- A boat's mast has two legs that unbolt. This piece is the threaded seat for one leg on the 4 mm aluminium floor of an open, often wet well.
- Datum: the leg's centre at the floor; x forward, y outboard.
- The leg is an 80 × 50 mm box tube, long side forward. It leans 29 degrees forward and 16 degrees inboard. Its foot plate is 12 mm thick on a 1.6 mm gasket, and both will follow this piece's outline and screw places. Screws are M8 × 25, tightened from above.
- A support under the floor runs fore and aft at y = 40.
- Cables of up to 30 mm in all pass down the leg's centre through a 56 mm hole in the floor. The space below must stay dry.
- A floor hatch begins at y = -117; the well's side is at y = 175.
- Load: 0.5 kN down and 400 N m tipping fore or aft.
- 24 a year, half for each side of the boat.

The floor is too thin for threads, so I weld on a 15 mm plate of 5052. After foot and gasket, an M8 × 25 screw has 11.4 mm of thread in it. The floor lies under the tapped holes but doesn't seal them: water that follows a thread down can creep between plate and floor to the 56 mm hole, and drip into the space below. So the plate is welded all round its edge, and the screws go in with liquid thread lock, which also seals them, renewed each time the leg is unbolted.

The outline is lopsided because the leg is. It leans over the forward inboard corner, where no key could reach a screw. I move that screw to x = 135, y = 15, and keep the other three round the leg. The plate runs out to a rounded nose there.

Tipping by 400 N m pulls about 1 kN on the hardest-worked screw. The plate spans the support line at y = 40, which takes the load below.

A 36 mm hole passes the cables. Since everything goes straight through, the same plate turned over fits the other side. It is laser cut, tapped in a jig, and painted after welding.

The part in CadQuery (millimetres):

```python
"""Mast pad. Foot, gasket and pad share this outline."""

import cadquery as cq

PAD_T = 15
FOOT_SCREWS = [(-75, 55), (70, 55), (135, 15), (-75, -60)]

thickness = PAD_T
hole = 8

# Corners of the outline: (x, y, radius)
outline = [(-95, -80, 15), (20, -80, 30), (160, 0, 20), (90, 75, 20), (-95, 75, 15)]

part = cq.Workplane("XY").polyline([(x, y) for x, y, _ in outline]).close().extrude(thickness)
for x, y, radius in outline:
    part = part.edges(cq.selectors.NearestToPointSelector((x, y, thickness / 2))).fillet(radius)

result = (
    part.faces(">Z")
    .workplane(origin=(0, 0, thickness))
    .hole(36)
    .pushPoints(FOOT_SCREWS)
    .hole(hole)
)
```
